This part holds a wheel's gear motor and outer bearing on the side of a robotic mower's tub, low in wet grass. Measured outward from the tub's pad on the axle line, the pad is 89 mm long and 72 mm high round a 54.4 mm hole; four blind bosses, 8 mm across and 12 mm long, stand 36 mm fore and aft and 22 mm above and below the axis. The motor's 54 mm flange lies level with the pad, with four M4 threads at 45° on a 44 mm circle and a 27.9 mm spigot 7 mm long. Its 12 mm shaft needs a 6001 bearing (28 x 8 mm) and a 12 x 22 x 7 mm seal. The wheel's hub starts at 26.9 mm; its middle, at 46.9 mm, takes 270 N off a kerb. Yearly need: 80,000.

The kerb load tilts the mount with 270 × 46.9 = 12.7 N m. Over the 57 mm from the upper edge to the lower pair of screws, that pulls each with about 110 N. PA6-GF30, injection moulded, gives a stiff 4 mm plate of 88 x 70 mm, with four ribs running up to the bearing housing.

The motor's spigot and the bearing share one bore, so they line up. It is moulded undersize and bored to 27.96 mm, which holds the bearing 0.04 mm tight. The seal sits outside it, and the housing ends at 24.3 mm, 2.6 mm short of the wheel's hub.

Cups 15 mm high slip over the tub's blind bosses, so the mount's own screws open no hole into the hull. A groove 1.9 mm deep squeezes a 2.5 mm O-ring by a quarter round the motor's hole.

The model, in build123d:

```python
"""Drive mount. stock: what the mould leaves in the bearing seat, to be bored out."""

import math
from build123d import *

def tan(degrees):
    return math.tan(math.radians(degrees))


def polar(r, degrees):
    return r * math.cos(math.radians(degrees)), r * math.sin(math.radians(degrees))


def around(r, count, start=0):
    return [polar(r, start + k * 360 / count) for k in range(count)]


def oblong(length, width, r=0, at=(0, 0)):
    return [(at[0] + sx * length / 2, at[1] + sy * width / 2, r) for sx, sy in ((-1, -1), (1, -1), (1, 1), (-1, 1))]


SUB = Mode.SUBTRACT
BIG = dict(d=3.9, pilot=3.1, clear=4.4, boss=8)
MOUNT, MOUNT_T, MOUNT_SCREWS, MOUNT_BOSS, MOUNT_SEAT = (88, 70), 4, (36, 22), 12, 15  # cups in the mount sit on blind bosses of the tub
GEAR_PCD = 44
BEARING_Z, BEARING_SEAT, SEAL_Z, SEAL_W = 7, 27.96, 17, 7  # 6001 bearing and 12 x 22 x 7 lip seal


def peg(at, z0, z1, d0, d1=None):
    """A cylinder or cone along z, d0 across at z0 and d1 at z1."""
    base = Plane((at[0], at[1], z0), z_dir=(0, 0, 1 if z1 > z0 else -1))
    return Solid.make_cylinder(d0 / 2, abs(z1 - z0), base) if d1 in (None, d0) else Solid.make_cone(d0 / 2, d1 / 2, abs(z1 - z0), base)


def boss(at, tip, root, d, draft=0.7):
    """A boss, d across at its tip, that widens toward its root."""
    return peg(at, tip, root, d, d + 2 * abs(root - tip) * tan(draft))


def grown(corners, grow):
    """The corners (x, y, radius) of an outline, moved outward."""
    points = [Vector(c[0], c[1]) for c in corners]
    turn = math.copysign(1, sum(a.cross(b).Z for a, b in zip(points, points[1:] + points[:1])))
    moved = []
    for k, p in enumerate(points):
        u, v = (p - points[k - 1]).normalized(), (points[(k + 1) % len(points)] - p).normalized()
        p = p + Vector(u.Y + v.Y, -u.X - v.X) * (turn * grow / (1 + u.dot(v)))
        r = corners[k][2] if len(corners[k]) > 2 else 0
        moved.append((p.X, p.Y, r and max(r + grow * math.copysign(1, u.cross(v).Z * turn), 0.4)))
    return moved


def rounded(corners, grow=0):
    """The wire through corners (x, y, radius) in the xy plane, grown outward."""
    points = [Vector(c[0], c[1]) for c in corners]
    bends = []
    for k, (x, y, r) in enumerate(grown(corners, grow)):
        p, u, v = Vector(x, y), (points[k] - points[k - 1]).normalized(), (points[(k + 1) % len(points)] - points[k]).normalized()
        half = math.acos(max(-1, min(1, u.dot(v)))) / 2
        back = r * math.tan(half)
        bends.append((p - u * back, p + (v - u).normalized() * (r / math.cos(half) - r), p + v * back) if r else (p, p, p))
    edges = []
    for (a, mid, b), (c, _, _) in zip(bends, bends[1:] + bends[:1]):
        edges += [Edge.make_three_point_arc(a, mid, b)] if (a - b).length > 1e-6 else []
        edges += [Edge.make_line(b, c)] if (b - c).length > 1e-6 else []
    return Wire(edges)


def stack(corners, *levels):
    """A solid through one outline at several levels (z, how far it has grown there)."""
    return Solid.make_loft([rounded(corners, grow).moved(Pos(0, 0, z)) for z, grow in levels], ruled=True)


def drafted(corners, z0, z1, draft=1, grow=0):
    """An outline drawn from z0 to z1; a positive draft narrows it on the way."""
    return stack(corners, (z0, grow), (z1, grow - abs(z1 - z0) * tan(draft)))


def across(profile, y0, y1):
    """A side profile (x, z, radius) drawn from y0 to y1."""
    return Solid.extrude(Plane.XZ.offset(-y0) * Face(rounded(profile)), (0, y1 - y0, 0))


def turned(profile):
    """A half section (r, z, radius) revolved about z."""
    return Solid.revolve(Plane.XZ * Face(rounded(profile)), 360, Axis.Z)


def mount_screws():
    return [(x, y) for x, y, _ in oblong(2 * MOUNT_SCREWS[0], 2 * MOUNT_SCREWS[1])]


def mount_cups():
    """The hollows that take the tub's bosses, each with a lead-in."""
    r = BIG["boss"] / 2 + 0.25
    return [Pos(*at) * turned([(0, 0), (r + 0.7, 0), (r + 0.2, 0.6), (r, MOUNT_BOSS), (0, MOUNT_BOSS)]) for at in mount_screws()]


stock = 0

top, r = SEAL_Z + SEAL_W + 0.3, BEARING_SEAT / 2
seat = [(r + 2, -1), (r - stock / 2, 1 + stock / 2), (r - stock, BEARING_Z + 8)]
with BuildPart() as mount:
    add(drafted(oblong(*MOUNT, 8), 0, MOUNT_T, 2))
    add(turned([(0, 1), (17.4, 1), (17.1, SEAL_Z, 1.5), (14.3, SEAL_Z + 1), (14.1, top), (0, top)]))
    for k, reach in enumerate((MOUNT[0] / 2, MOUNT[1] / 2) * 2):
        add(Rot(0, 0, k * 90) * (across([(15, 3), (reach - 3, 3), (reach - 3.5, MOUNT_T + 1), (15, SEAL_Z - 1)], -2, 2) & drafted(oblong(100, 2.6), 3, SEAL_Z, 1)))
    add(turned([(0, -1), *seat, (11.5, BEARING_Z + 8), (11.5, BEARING_Z + 8.5), (9, BEARING_Z + 8.5), (9, SEAL_Z), (11, SEAL_Z), (11, top - 0.6), (11.6, top + 1), (0, top + 1)]), mode=SUB)
    add(peg((0, 0), 0, 1.9, 64.2) - peg((0, 0), 0, 1.9, 57.2), mode=SUB)  # groove for the 58 x 2.5 O-ring
    add([boss(at, MOUNT_SEAT, 1, BIG["boss"] + 5, 1) for at in mount_screws()])
    add(mount_cups() + [peg(at, 0, MOUNT_SEAT, BIG["clear"]) for at in mount_screws()], mode=SUB)
    with Locations(*around(GEAR_PCD / 2, 4, 45)):
        Hole(4.5 / 2)

result = mount.part
```
